Right wall of a towing vehicle's welded chassis. x from the centreline, y from the front, z from the floor, in mm.
- Cross members end at x 175.5; the two battery bulkheads span y 700 to 702.5 and 940.7 to 943.2. The front wall's outer face is at y 60 from z 40 to 135, then at y 105 up to z 220.
- Decks rest at z 347.5 from y 375 to 1200. M5 screws: x 164 at y 410, 690, 745, 930, 1170; x 136 at y 488, 528, 620.
- Nose cover rests at z 225, y 108 to 370; M5 at x 147, y 170 and 340.
- Battery drawer passes sideways: 226 wide about y 821.6, z 67 to 285.
- Its door: M5 at y 630 and 958, z 165 and 310.
- Rear axle: M8 screw at y 1140, z 50.
- 22 mm main switch at y 555, z 278. Cable tie inside: M4 screw from outside at y 572, z 328.
- Hands reach the drive wheel at y 340 to 590, up to z 150.
- Load: 250 N rearward at z 93, at the front.
- Indoors; 200 a year.

The wall has to join every cross member and carry both decks, so it is one piece of 2.5 mm S235, laser cut, folded and welded. At 200 a year a press tool would not pay.

Two flanges turn inward: 52 wide under the decks and 40 under the nose cover. The M5 holes are 6.4 mm for clinch nuts, since 2.5 mm of sheet holds only three turns of thread.

The wheel arch runs from y 325 to 600, up to z 158. Above it, just ahead of the tall part, the wall is only 58 high. The 250 N push acts 94 below the middle of that strip: 23.5 N m on 1,400 mm³, plus the direct push, gives about 19 MPa.

Hands pass under the arch to the drive wheel, and the laser leaves edges sharp enough to cut them. Both edges of the arch are therefore broken by 0.3 mm before the wall is coated. The program notes this break but doesn't draw it.

The drawer window is 233 wide, 3.5 clear on each side, and spans z 62 to 310. Most of the lower edge is at z 55. A lug drops to z 36 around the axle screw, which leaves 10 mm of metal under its hole.

The model, in CadQuery:

```python
"""Right side."""

import cadquery as cq

WALL = 2.5
CLEAR = {3: 3.4, 4: 4.5, 5: 5.5, 6: 6.6, 8: 9}
CLINCH = {3: (4.2, 6.3, 1.5), 4: (5.4, 7.9, 2), 5: (6.4, 8.7, 2), 6: (8.7, 11, 4)}  # self-clinching nuts for thin sheet: shank, body, height; their hardened thread is 0.6 to 0.8 diameters long
LENGTH = 1200
HALF, TOP = 178, 350
INNER, FRAME_TOP = HALF - WALL, TOP - WALL
SILL_Y, FRONT_Y, TALL_Y = 60, 105, 375
SILL_Z, SKIRT_Z, LEDGE_Z, SEAT_Z = 40, 55, 135, 225
ARCH_Y, ARCH_Z = (325, 600), 158
SEAT_X, SEAT_Y, RAIL_X = 138, (108, 370), 126  # flanges under the nose cover and the decks
TRAY_HALF, SLIDE_T = 105, 13.1  # the bay takes the battery tray between two slides, which want 12.7 to 13.5 a side
SHIM_T, SHIMS = 0.5, 2  # behind each slide; one more or less of them suits the bay as welded and coated
BAY_Y = (700, 700 + WALL + 2 * (TRAY_HALF + SLIDE_T + SHIMS * SHIM_T))
FRONT_DECK_SCREWS = [(s * x, y) for x, y in ((164, 410), (136, 488), (136, 528), (136, 620), (164, 690)) for s in (-1, 1)]
REAR_DECK_SCREWS = [(s * 164, y) for y in (745, 930, 1170) for s in (-1, 1)]
SEAT_SCREWS = [(s * 147, y) for y in (170, 340) for s in (-1, 1)]
DECK_SCREWS = FRONT_DECK_SCREWS + REAR_DECK_SCREWS
DOOR_Y = (ARCH_Y[1], 972)
DOOR_SCREWS = [(y, z) for z in (165, 310) for y in (DOOR_Y[0] + 30, DOOR_Y[1] - 14)]  # the upper two have knobs
MAIN_SWITCH = (555, 278)
BUTTON_HOLE = 22.3
REAR_Y = 1140
CASTOR_D = 100
TRAY_Z = 75
TIE_Y = 572
TIE_Z = 328
SIDE = cq.Workplane("YZ", origin=(INNER, 0, 0))


def flange(x, ys, top, screws):
    """Sheet folded inwards from the wall to x, with holes for clinch nuts. The inside radius is one thickness."""
    bend = 2 * WALL
    sheet = (
        cq.Workplane("XZ", origin=(0, ys[0], 0))
        .moveTo(HALF, top - bend - 3)
        .lineTo(HALF, top - bend)
        .tangentArcPoint((HALF - bend, top), relative=False)
        .lineTo(x, top)
        .lineTo(x, top - WALL)
        .lineTo(HALF - bend, top - WALL)
        .tangentArcPoint((INNER, top - bend), relative=False)
        .lineTo(INNER, top - bend - 3)
        .close()
        .extrude(ys[0] - ys[1])
    )
    nuts = cq.Workplane("XY", origin=(0, 0, top - WALL)).pushPoints(screws).circle(CLINCH[5][0] / 2).extrude(WALL)
    return sheet.cut(nuts)


def side_features():
    """What both sides share: the skirt with its wheel arch and its lug for the rear axle, the seat of the nose cover and the deck rail."""
    seat, rail = SEAT_Z - 2 * WALL, FRAME_TOP - 2 * WALL
    lug_z = CASTOR_D / 2 - 14
    # y, z, radius
    corners = [
        (SILL_Y, SILL_Z, 4),
        (FRONT_Y, SILL_Z, 10),
        (FRONT_Y + 30, SKIRT_Z, 10),
        (ARCH_Y[0], SKIRT_Z, 8),
        (ARCH_Y[0], ARCH_Z, 12),
        (ARCH_Y[1], ARCH_Z, 12),
        (ARCH_Y[1], SKIRT_Z, 4),
        (REAR_Y - 35, SKIRT_Z, 10),
        (REAR_Y - 14, lug_z, 10),
        (REAR_Y + 14, lug_z, 10),
        (REAR_Y + 35, SKIRT_Z, 10),
        (LENGTH, SKIRT_Z, 4),
        (LENGTH, rail, 0),
        (TALL_Y, rail, 0),
        (TALL_Y, seat - 4, 2),
        (SEAT_Y[1], seat - 4, 2),
        (SEAT_Y[1], seat, 0),
        (FRONT_Y, seat, 0),
        (FRONT_Y, LEDGE_Z, 2.5),
        (SILL_Y, LEDGE_Z, 4),
    ]
    wall = SIDE.polyline([(y, z) for y, z, _ in corners]).close().extrude(WALL)
    for y, z, radius in corners:
        if radius:
            wall = wall.edges(cq.selectors.NearestToPointSelector((INNER + WALL / 2, y, z))).fillet(radius)
    axle = SIDE.pushPoints([(REAR_Y, CASTOR_D / 2)]).circle(8.4 / 2).extrude(WALL)
    return (
        wall.cut(axle)
        .union(flange(SEAT_X, SEAT_Y, SEAT_Z, SEAT_SCREWS))
        .union(flange(RAIL_X, (TALL_Y, LENGTH), FRAME_TOP, DECK_SCREWS))
    )


# way out for the battery drawer
bay_y, bay_z = (BAY_Y[0] + 5, BAY_Y[1] - 2.5), (TRAY_Z - 13, 310)
drawer = (
    cq.Workplane("YZ", origin=(INNER, sum(bay_y) / 2, sum(bay_z) / 2))
    .rect(bay_y[1] - bay_y[0], bay_z[1] - bay_z[0])
    .extrude(WALL)
    .edges("|X")
    .fillet(3)
)

result = (
    side_features()
    .cut(drawer)
    .cut(SIDE.pushPoints(DOOR_SCREWS).circle(CLINCH[5][0] / 2).extrude(WALL))
    .cut(SIDE.pushPoints([MAIN_SWITCH]).circle(BUTTON_HOLE / 2).extrude(WALL))
    .cut(SIDE.pushPoints([(TIE_Y, TIE_Z)]).circle(CLEAR[4] / 2).extrude(WALL))
)
```
